The two upright front corners of a sheet-steel cabinet door need a clean edge that also covers the ends of the filter's wires. Each door has two such corners, so we need 4,000 a year.

Datum: the door's front face, its side face and its lower edge. The door is 1,273 mm high.
- The cabinet's side stands 3 mm outside the door's side; don't go beyond it.
- On the front, a light bar begins 17.5 mm in from the side.
- On the side, the hinge needs everything further back than 20 mm.
- Wire ends, 2 mm thick, come through the side 6 mm behind the front face, at heights 145, 420, 695 and 970 mm, and press outwards lightly.
- M3 threads are ready in the side, 7 mm behind the front face, at heights 206 and 1,067 mm.

People brush past it daily. Indoors.

A long constant corner suits an extrusion. I choose aluminium 6063-T6, sawn to the door's 1,273 mm. The section is an angle, 20 mm on the front and 16 on the side, 3 mm thick, with the outer corner rounded to 3 mm.

The 3 mm wall brings it flush with the cabinet's side. The front leg ends 17 mm in, just short of the light bar. The side leg reaches 13 mm back, so it covers the wire ends at 6 mm and stays clear of the hinge.

Two slots, 3.4 mm wide, are routed in from the side leg's rear edge. The trim can be pushed on over loose screws, which then clamp it. An M3 button head is 1.65 mm high, and on the plain wall it would stand that far beyond the cabinet's side. So each slot has a step for the head in its outer face, 6.5 mm wide and 1.8 mm deep, from the rear edge to a round end centred on the screw. The head then lies 0.15 mm below the face, with 1.2 mm of wall under it. The slots lie 430.5 mm above and below the middle, so the same piece, turned end for end, fits the other corner.

The model, in OpenSCAD:

```openscad
// Door trim. Origin at the outer corner, half way up.

$fn = 96;

SKIRT = 25;
DOOR_TOP = 1298;
TRIM = [20, 16];
TRIM_WALL = 3;
TRIM_SLOTS = [231, 1092];
TRIM_SLOT = 3.4;
TRIM_SCREW = 10;
TRIM_STEP = [6.5, 1.8]; // width and depth; sinks the screw's head
TRIM_MIDDLE = (SKIRT + DOOR_TOP) / 2;
EPS = 0.01;

module trim_section() {
    width = TRIM[0];
    depth = TRIM[1];
    polygon(concat(
        [
            [0, depth],
            [-TRIM_WALL, depth],
            [-TRIM_WALL, TRIM_WALL],
            [-width, TRIM_WALL],
            [-width, 0]
        ],
        [for (a = [-90 : 360 / $fn : 0]) TRIM_WALL * [cos(a) - 1, sin(a) + 1]]
    ));
}

// From the rear edge to a round end centred on each screw, cut from the outer face.
module slots(width, depth) {
    for (z = TRIM_SLOTS)
        translate([-depth, 0, z - TRIM_MIDDLE])
            rotate([90, 0, 90])
                linear_extrude(height = depth + EPS)
                    hull()
                        for (y = [TRIM_SCREW, TRIM[1] + width])
                            translate([y, 0]) circle(d = width);
}

module trim() {
    difference() {
        linear_extrude(height = 2 * (DOOR_TOP - TRIM_MIDDLE), center = true)
            trim_section();
        slots(TRIM_SLOT, TRIM_WALL + EPS);
        slots(TRIM_STEP[0], TRIM_STEP[1]);
    }
}

trim();
```
